Plain bearings are wanted for a small gear shaft in a servo, one at each end, both alike.

Each sits in a blind aluminium seat 3.0 mm across and 1.85 mm deep; take the seat's mouth as zero. The shaft's journal is hardened and ground steel, 2.0 mm across. It starts at a shoulder 0.2 mm outside the mouth and reaches 1.7 mm into the seat. The shoulder must run on the bearing, not on the aluminium.

Speed is up to 1,330 rpm, back and forth, in grease. The more heavily loaded end sees about 170 N for 0.6 seconds when the servo stalls, and about a quarter of that in steady work. Play in the bore adds to the play of the servo, so it should stay near 0.02 mm. With two per servo, 4,000 are needed a year.

A hard journal that swings to and fro in grease runs well in phosphor bronze. The bush is turned and reamed from bar.

The load passes over about 1.45 mm of length between the chamfers. At stall 170 / (2 x 1.45) is 59 MPa, briefly, and about 15 MPa in steady work.

The outside is 3.025 mm, pressed 0.025 mm tight into the seat. That leaves a wall of only 0.5 mm, so the press closes the bore by between 0.01 and 0.02 mm. I ream it to 2.035 mm beforehand, which ends with roughly 0.02 mm of play on the journal.

The bush is 2.0 mm long in a seat of 1.85 mm. It stands 0.15 mm out, and the shaft's shoulder meets bronze with 0.05 mm of float. One end is chamfered outside for the seat, the other inside for the journal.

The part in build123d (millimetres):

```python
"""End bush."""

from build123d import *

SMALL_LEAD_IN = 0.2
AXLE_D = 2
AXLE_PLAY = 0.015
END_BUSH_D = 3
BUSH_L = 2
BUSH_PRESS = 0.025
END_BUSH_CLOSURE = 0.02  # the thin bronze bushes are reamed over size, as pressing them in closes their bores


def section(points):
    """A half section in the XZ plane, from (diameter, z) corners."""
    with BuildSketch(Plane.XZ) as sketch:
        with BuildLine():
            Polyline([(d / 2, z) for d, z in points], close=True)
        make_face()
    return sketch.sketch


def bush(seat_d, bore, length):
    """It goes into its seat by the end at z = 0; the axle enters at the other."""
    d, c = seat_d + BUSH_PRESS, SMALL_LEAD_IN
    with BuildPart() as part:
        revolve(section([(bore, 0), (d - 2 * c, 0), (d, c), (d, length), (bore + 2 * c, length), (bore, length - c)]), Axis.Z)
    return part.part


END_BUSH = (END_BUSH_D, AXLE_D + AXLE_PLAY + END_BUSH_CLOSURE, BUSH_L)

result = bush(*END_BUSH)
```
